We need a stiffener for the foot of a welding robot's stand. The stand is a steel tube, 219 mm outside with an 8 mm wall, standing upright on a 20 mm floor plate and joined to it by a fillet weld all round. Four stiffeners stand radially, one toward each corner of the plate.

Take the corner between tube and plate as datum. An anchor bolt lies 230 mm out on the same line, so stay within 180 mm of the tube to leave room for the spanner. The tube is 556 mm high; keep below 500.

The robot can throw an overturning moment of 2.5 kN m on the floor joint, in any direction and reversing. The shop is dry but dusty. We build 400 stands a year, so 1,600 pieces.

The piece has to carry bending from the tube into the plate and take welds on two edges. A flat triangle does that, so I laser-cut it from 10 mm S235, which welds to tube and plate without preheating. It is painted with the finished stand.

It runs 450 mm up the tube and 150 mm out. If two opposite pieces took the whole moment, they would act 384 mm apart: 2,500,000 / 384 = 6.5 kN each. Over the 135 × 10 mm foot that is 5 MPa.

The inner corner is cut off by 15 × 15 mm, so the piece passes over the weld between tube and plate. Both tips end in a 15 mm blunt nose, because a sharp point would burn away under the weld.

CAD program (OpenSCAD, mm):

```openscad
// Gusset.

$fn = 96;

GUSSET_THICK = 10;
GUSSET_HEIGHT = 450;
GUSSET_REACH = 150;
GUSSET_NOSE = 15;

GUSSET = [
    [GUSSET_NOSE, 0],
    [GUSSET_REACH, 0],
    [GUSSET_REACH, GUSSET_NOSE],
    [GUSSET_NOSE, GUSSET_HEIGHT],
    [0, GUSSET_HEIGHT],
    [0, GUSSET_NOSE]
];

module gusset() {
    linear_extrude(height = GUSSET_THICK)
        polygon(GUSSET);
}

gusset();
```
